The contact chamber of a mains switch needs an earthed lid, with an opening for a plunger that swings through it. Datum: centre of the lid's underside; x along the switch.

- It lies on a moulded body about 28.6 x 15.9 mm at the top, with 4 mm corners, and should cover it to the edge.
- A steel saddle, 19.0 mm long in x, presses on it from above; the gap is 0.6 mm. The saddle's skirts pass down both long sides, 14.2 mm apart inside, with 0.3 mm inside bends. They should locate the lid.
- An insulating sheet lies underneath, with a round-ended slot 10.4 x 5.8 mm, long in x. Arcs occur below it, so the lid's metal must stand back at least 1.5 mm from the slot's edge.
- Dry indoor use; 200,000 a year.

A flat pressing fills the 0.6 mm gap: DC01 steel, zinc plated, pierced and blanked in a progressive die. It measures 28.8 x 15.9 mm with 4.2 mm corners, so it covers the body's ends, which the saddle leaves open.

Each long side has a notch 19.4 mm long, giving the skirts 0.2 mm of play at each end. The notches leave 13.6 mm between them, which also clears the inside of the saddle's bends.

The opening is a slot of 14.0 x 10.0 mm. Its rim stands back 1.8 mm from the sheet's slot at the ends and 2.1 mm at the sides. That leaves webs of (13.6 − 10.0) / 2 = 1.8 mm, three thicknesses, which pierce cleanly.

A dimple 0.4 mm high is raised near each end, outside the saddle.

The model, in CadQuery:

```python
"""Top plate."""

import cadquery as cq

RECESS_L = 19.4
SHEET, SHEET_BEND = 0.6, 0.3
PLATE_L, PLATE_W, PLATE_R = 28.8, 15.9, 4.2
PLATE_SLOT_L, PLATE_SLOT_W = 14.0, 10.0  # its rim stands back behind the insulating sheet
DIMPLE_X, DIMPLE_D, DIMPLE_H = 12.1, 1.8, 0.4
SADDLE_W = 15.4

dimple = (
    cq.Workplane(obj=cq.Solid.makeCone(DIMPLE_D / 2, DIMPLE_D / 2 - DIMPLE_H, DIMPLE_H))
    .faces(">Z")
    .edges()
    .fillet(SHEET)
)

# the saddle's skirts pass through these notches, and locate the plate
notches = (
    cq.Workplane("XY")
    .rarray(1, PLATE_W, 1, 2)
    .rect(RECESS_L, PLATE_W - SADDLE_W + 2 * (SHEET + SHEET_BEND))
    .extrude(SHEET)
)
slot = cq.Workplane("XY").slot2D(PLATE_SLOT_L, PLATE_SLOT_W).extrude(SHEET)

plate = (
    cq.Workplane("XY")
    .box(PLATE_L, PLATE_W, SHEET, centered=(True, True, False))
    .edges("|Z")
    .fillet(PLATE_R)
    .cut(notches)
    .edges("|Z")
    .filter(lambda e: abs(abs(e.Center().x) - RECESS_L / 2) < 0.01)
    .fillet(SHEET / 2)
    .cut(slot)
)

# a raised dimple at each end
for x in (-DIMPLE_X, DIMPLE_X):
    plate = plate.union(dimple.translate((x, 0, SHEET))).cut(dimple.translate((x, 0, 0)))

result = plate
```
